The sensor in a survey drone looks down through a flat glass disc, but the belly lid that carries the disc is curved. One part has to join the two.
- Glass: 72 mm across, 2 mm thick, bonded in from inside.
- Lid: a 64 mm round hole. Measured from the lid's inner face at the hole's centre, that face rises about 5.6 mm at 40 mm to either side; fore and aft it is nearly straight.
- The glass must lie flat and clear of the curved skin, and leave the full 64 mm free.
- Load: about 1.2 N of suction on the glass in flight.
- Keeps out driven rain and dust.
- 150 a year.

A flat disc against a curved lid leaves a gap that varies all round, so this ring is flat on one side and follows the lid on the other. Sintered PA12 gives the curved face without a tool.

The glass seats on a flat shoulder about 6 mm above the lid's lowest inner point. That height is set by the sides: at the pocket's edge the lid has already risen 4.6 mm, and the shoulder there is still about 1.5 mm thick. Fore and aft it is about 6 mm.

The pocket is 74 mm across, 1 mm clear round the glass for adhesive, with a 3 mm rim outside it. The shoulder is 5 mm wide, and its 64 mm bore matches the lid's hole. Suction presses the glass onto the shoulder, so the adhesive mainly seals.

CAD program (CadQuery, mm):

```python
"""Window bezel. z points down, out through the lid, whose inner face at the hole's centre is at about z = 37.3."""

from math import cos, hypot, pi, sin
import cadquery as cq

BOND = 0.16  # glue line
FUSELAGE_ROWS = [(0, 7, 233, 247, 2), (30, 32, 217, 270, 2.15), (80, 61, 198, 303, 2.3), (160, 89, 176, 343, 2.3), (260, 108, 158, 376, 2.3),
                 (380, 118, 148, 396, 2.3), (520, 117, 149, 402, 2.3), (680, 107, 161, 395, 2.3), (850, 91, 178, 379, 2.3), (1000, 75, 196, 363, 2.3),
                 (1160, 58, 214, 344, 2.3), (1320, 45, 228, 327, 2.3), (1480, 37, 238, 317, 2.2), (1620, 35, 245, 317, 2.1), (1730, 35, 250, 320, 2),
                 (1770, 35, 250, 320, 2)]
FUSELAGE_WALL = 1.5
TAIL_Y = 1770
BELLY_HATCH = (680, 200, 4.5)  # y, z, slope
WINDOW_D, GLASS, GLASS_Z = 64, (72, 2), 31  # the payload looks down through the belly hatch


def rod(d, z0, z1):
    return cq.Workplane("XY", origin=(0, 0, z0)).circle(d / 2).extrude(z1 - z0)


def batten(rows):
    """Slopes of smooth curves through rows, over their first column, faired like a bent batten."""
    steps = [b[0] - a[0] for a, b in zip(rows, rows[1:])]
    rates = [[(v - u) / h for u, v in zip(a, b)] for a, b, h in zip(rows, rows[1:], steps)]
    slopes = [*rates, rates[-1]]
    for _ in range(20):
        slopes[0] = [(3 * r - s) / 2 for r, s in zip(rates[0], slopes[1])]
        for k, (g, h) in enumerate(zip(steps, steps[1:]), 1):
            slopes[k] = [(h * (3 * p - a) + g * (3 * q - b)) / (2 * (g + h))
                         for p, q, a, b in zip(rates[k - 1], rates[k], slopes[k - 1], slopes[k + 1])]
    return slopes


FUSELAGE_SLOPES = batten(FUSELAGE_ROWS)


def row(y):
    k = sum(r[0] <= y for r in FUSELAGE_ROWS[1:-1])
    start, end = FUSELAGE_ROWS[k], FUSELAGE_ROWS[k + 1]
    h = end[0] - start[0]
    t = (y - start[0]) / h
    return [(1 + 2 * t) * (1 - t) ** 2 * a + t * (1 - t) ** 2 * h * p + t * t * (3 - 2 * t) * b + t * t * (t - 1) * h * q
            for a, b, p, q in zip(start, end, FUSELAGE_SLOPES[k], FUSELAGE_SLOPES[k + 1])][1:]


def sizes(y, inset=0):
    """Half width, half height, height of the middle, fullness."""
    wide, keel, crown, full = row(y)
    side, under, over, _ = (inset * hypot(1, b - a) for a, b in zip(row(y - 0.5), row(y + 0.5)))
    return max(wide - side, 0.4), max((crown - over - keel - under) / 2, 0.4), (crown - over + keel + under) / 2, full


def section_points(y, inset):
    """Round a section from the right flank over the crown."""
    wide, high, mid, full = sizes(y, inset)
    turns = [(-cos(k * pi / 12), sin(k * pi / 12)) for k in range(24)]
    return [cq.Vector(wide * c * (r := (abs(c) ** full + abs(s) ** full) ** (-1 / full)), y, mid + high * s * r) for c, s in turns]


def section(y, inset=0):
    points = section_points(y, inset)
    edge = cq.Edge.makeSpline(points, periodic=True, parameters=list(range(len(points) + 1)))
    return cq.Wire.assembleEdges([edge])


def spaced(*marks):
    """Stations from marks that alternate place, step, place."""
    out = []
    for a, step, b in zip(marks[::2], marks[1::2], marks[2::2]):
        count = max(round((b - a) / step), 1)
        out += [a + (b - a) * k / count for k in range(count)]
    return [*out, marks[-1]]


def fuselage(inset=0):
    """A streamlined body along y through its rows. inset is a depth under its outer face."""
    stations = spaced(0, 5, 15, 7.5, 30, 12, 80, 20, 160, 33, 260, 55, 1620, 37, 1730, 20, TAIL_Y)
    return cq.Solid.makeLoft([section(y, inset) for y in stations])


# The hatch's own frame has the rim at z = 0 and z outward
hatch_y, hatch_z, slope = BELLY_HATCH
hatch_at = cq.Location((0, hatch_y, hatch_z), (1, 0, 0), slope) * cq.Location((0, 0, 0), (0, 1, 0), 180)
hull = cq.Workplane(obj=fuselage(FUSELAGE_WALL + BOND).moved(hatch_at.inverse))

# A flat seat for the payload's window, inside the belly hatch
result = (
    rod(GLASS[0] + 8, GLASS_Z - GLASS[1] - 1, 150)
    .intersect(hull)
    .cut(rod(WINDOW_D, 0, 150))
    .cut(rod(GLASS[0] + 2, 0, GLASS_Z))
)
```
